- Carries a drone's satellite receiver and compass on top of its mast.
- Mast: carbon rod, 5 mm across, upright, with a plain end. That end is the datum.
- Receiver: a round puck, 68 mm across, 38 g, with a flat underside for foam tape. It should sit level, no more than 5 mm above the mast's end.
- Its cable leaves the underside 24 mm from the mast's axis and then runs down along the mast.
- The compass must not be disturbed by magnetic metal.
- Someone will knock the puck: allow 10 N at its rim.
- Rain, sun, vibration. 120 a year.

The compass rules out steel, so I turn this from aluminium bar. A round part fits both neighbours and needs one simple operation.

The top is a disc 30 mm across and 2 mm thick. That gives the tape about 700 mm² and leaves the cable free, 9 mm outside its edge. A cone leads from the disc into a 9 mm stem, so the thin disc is backed near its middle.

The stem has a blind bore, 5.1 mm wide and 9 mm deep, which leaves 0.05 mm a side for epoxy. A knock of 10 N at 34 mm makes 0.34 N m, which the rod takes along that depth. The bore's floor rests on the mast's end and puts the disc's top 3 mm above it, square to the rod. That leaves 2 mm for the foam tape under the puck.

The part in CadQuery (millimetres):

```python
"""Puck seat, upright. z = 0 is the stem's lower end; the mast's end is at z = 9."""

import cadquery as cq

MAST_D = 5
PUCK_SEAT_D = 30
PUCK_SEAT_H = 12
PUCK_GRIP = 9
MAST_SEAT = MAST_D + 0.1
PUCK_SEAT_OUTSIDE = [(4, 0), (4.5, 0.5), (4.5, PUCK_SEAT_H - 5), (7.5, PUCK_SEAT_H - 2), (PUCK_SEAT_D / 2, PUCK_SEAT_H - 2), (PUCK_SEAT_D / 2, PUCK_SEAT_H)]

seat = (
    cq.Workplane("XZ")
    .polyline([(0, 0), *PUCK_SEAT_OUTSIDE, (0, PUCK_SEAT_H)])
    .close()
    .revolve(360, (0, 0), (0, 1))
)
mast_hole = cq.Workplane("XY").circle(MAST_SEAT / 2).extrude(PUCK_GRIP)

result = seat.cut(mast_hole)
```
